The side skirts of a driverless floor vehicle need something behind them low down, between each corner post and the wheel. Design that member; one shape serves all four places.

Measure x from the wheel axis along the vehicle, z from the floor, and y from the centre line.
- Corner post: 30 x 30 steel tube, its near face at x 285, centred at y 302. The member is carried by this post alone.
- Skirt: inner face at y 318, with one screw at x 270, z 55. It goes into an M4 blind rivet nut that needs a 6 mm hole and has a head 1 mm thick.
- Wheel: 150 diameter, axis at z 75. It must slide out sideways past the member with at least 15 mm to spare.
- Load: a foot pushes the skirt inward with 200 N, at worst at the member's free end.

The underside of the vehicle is damp and dusty at times. 400 a year.

This is a short cantilever that must take a rivet nut, so a closed tube suits it: stiff both ways, with a thin wall to rivet into. I use 30 x 30 x 1.5 mm S235 tube, the post's own width, so the outer faces line up at y 317 and the nut's head touches the skirt at 318.

It runs from x 285 back to x 95, 190 mm in all. The wheel reaches x 75, so 20 mm stay free when it slides out.

With 200 N at the free end, the root sees 200 x 190 = 38 N m. The section modulus is about 1,450 mm³, which gives 26 MPa, and about 28 MPa at the rivet nut's hole, far below yield.

The saw cuts both ends square; one end is welded to the post. The 6 mm hole goes through the outer wall only. It is drilled through a template after welding, because weld shrinkage would otherwise move the skirt's screw. Then the welded frame is painted against the damp, and the rivet nut goes in last.

The part in build123d (millimetres):

```python
"""Sill. Its z is the brief's x, measured from the wheel axis; its +x points out to the skirt, from the tube's middle line (the brief's y 302, z 55)."""

from build123d import *

UP = (0, 0, 1)
FORE, AFT = (1, 0, 0), (-1, 0, 0)
LEFT = (0, 1, 0)
BOTH = (1, -1)
UNDER = (Align.CENTER, Align.CENTER, Align.MAX)
RIVET_NUT_HOLE, RIVET_NUT_HEAD = 6, 1  # blind rivet nut M4 with a flat head
FRAME_X, FRAME_Y, FRAME_TOP = 438, 318, 540  # over the heads of the rivet nuts
TUBE, TUBE_WALL, TUBE_R = 30, 1.5, 3
SIDE_Y = FRAME_Y - RIVET_NUT_HEAD - TUBE / 2
END_X = FRAME_X - RIVET_NUT_HEAD - TUBE / 2
SIDE_TUBE_L = 640
POST_X, END_POST_Y, MIDDLE_POST_X = 300, 160, 30
POST_FOOT, POST_HEAD = 30, FRAME_TOP - TUBE
SILL_Z, SILL_END = 55, 95  # the sills end short of the wheels, which come off sideways
ARCH_TOP = 180
VENT, DECK_BUSH_D = 5.5, 14
SEAM_SCREW = 8  # from a seam to the screws beside it
LOW_SCREW_Z = 192
SKIRT_SCREW_X, SKIRT_SCREW_Z = 270, 72
NOSE_SCREW_Y = 52
BUMPER_Z = 44
DECK_Y = 320
TIE_W = 40
TIE_Y = DECK_Y - TIE_W / 2
TIE_BOLT_X = 198


def spot(point, way=UP, x=None):
    """A place at point, with its z along way."""
    return Plane(origin=point, x_dir=x, z_dir=way).location


def drill(d, depth, points, way=UP):
    """Holes that enter at points, from the side that way points to."""
    with Locations(*[spot(p, way) for p in points]):
        Cylinder(d / 2, depth, align=UNDER, mode=Mode.SUBTRACT)


def skin_holes(points):
    return [((TUBE / 2, y, z), FORE, RIVET_NUT_HOLE, TUBE_WALL) for y, z in points]


SEAM_PAIR = (-SEAM_SCREW, SEAM_SCREW)
TUBES = {
    "corner post": (POST_FOOT, POST_HEAD, skin_holes([(y, SILL_Z) for y in SEAM_PAIR])),
    "end post": (POST_FOOT, POST_HEAD, skin_holes([(0, z) for z in (BUMPER_Z, SKIRT_SCREW_Z)])),
    "middle post": (ARCH_TOP, POST_HEAD, skin_holes([(y, LOW_SCREW_Z) for y in SEAM_PAIR])),
    "sill": (SILL_END, POST_X - TUBE / 2, skin_holes([(0, SKIRT_SCREW_X)])),
    "side tube": (-SIDE_TUBE_L / 2, SIDE_TUBE_L / 2, skin_holes([(0, x + d) for x in (-POST_X, MIDDLE_POST_X, POST_X) for d in SEAM_PAIR])
                  + [((TIE_Y - SIDE_Y, TUBE / 2, s * TIE_BOLT_X), LEFT, DECK_BUSH_D + 0.2, TUBE) for s in BOTH]),
    "end tube": (-END_POST_Y - TUBE / 2, END_POST_Y + TUBE / 2, skin_holes([(0, s * y) for y in (NOSE_SCREW_Y, END_POST_Y) for s in BOTH])),
    "cross tube": (TUBE / 2 - SIDE_Y, SIDE_Y - TUBE / 2, [((-TUBE / 2, 0, 0), AFT, VENT, TUBE_WALL)]),
    "stub": (POST_X + TUBE / 2, END_X - TUBE / 2, [((TUBE / 2, 0, (POST_X + END_X) / 2), FORE, VENT, TUBE_WALL)]),
}
kind = "sill"

start, end, holes = TUBES[kind]
with BuildPart() as tube:
    with BuildSketch(Plane.XY.offset(start)):
        RectangleRounded(TUBE, TUBE, TUBE_R)
        RectangleRounded(TUBE - 2 * TUBE_WALL, TUBE - 2 * TUBE_WALL, TUBE_R - TUBE_WALL, mode=Mode.SUBTRACT)
    extrude(amount=end - start)
    for point, way, d, depth in holes:
        drill(d, depth, [point], way)

result = tube.part
```
